A mower is slung from a crane by four M10 eye bolts, each pulling up to 1,500 N straight up on a bumper of 40 x 40 mm square tube with 3 mm walls. This part gives one eye bolt its hold in the tube; the bolt's shank is 17 mm long, and its 25 mm collar must sit flat on the tube's top. With two eyes on each bumper, the year's need is 1,200.

A 3 mm wall holds only two turns of an M10 thread, and the pull would bend that one wall. So a piece of 20 mm round bar goes right through the tube and is welded to both walls. It is sawn to 40 mm, the tube's height, and dressed flush so that the collar seats flat.

The thread is 22 mm deep for the 17 mm shank, so the bolt can't bottom before its collar is tight. The 8.5 mm tapping drill runs right through, which lets chips and water out below. Round the thread 5 mm of steel remains: 236 mm², or 6 MPa at 1,500 N.

S235 welds to the tube without preheating. I drill and tap after welding, so that heat can't distort the thread.

CAD program (FreeCAD, mm):

```python
"""Eye boss. Ties both walls of a bumper to the eye bolt."""

import FreeCAD as App
import Part
from FreeCAD import Vector

TUBE = 40
TAP_DRILL = {5: 4.2, 6: 5, 8: 6.8, 10: 8.5, 12: 10.2, 16: 14}
BOSS_D = 20
BOSS_THREAD = 22

length = TUBE

boss = Part.makeCylinder(BOSS_D / 2, length)
boss = boss.cut(Part.makeCylinder(TAP_DRILL[10] / 2, length + 2, Vector(0, 0, -1)))
boss = boss.cut(Part.makeCylinder(10 / 2, BOSS_THREAD + 1, Vector(0, 0, length - BOSS_THREAD)))  # M10

result = boss
Part.show(result)
```
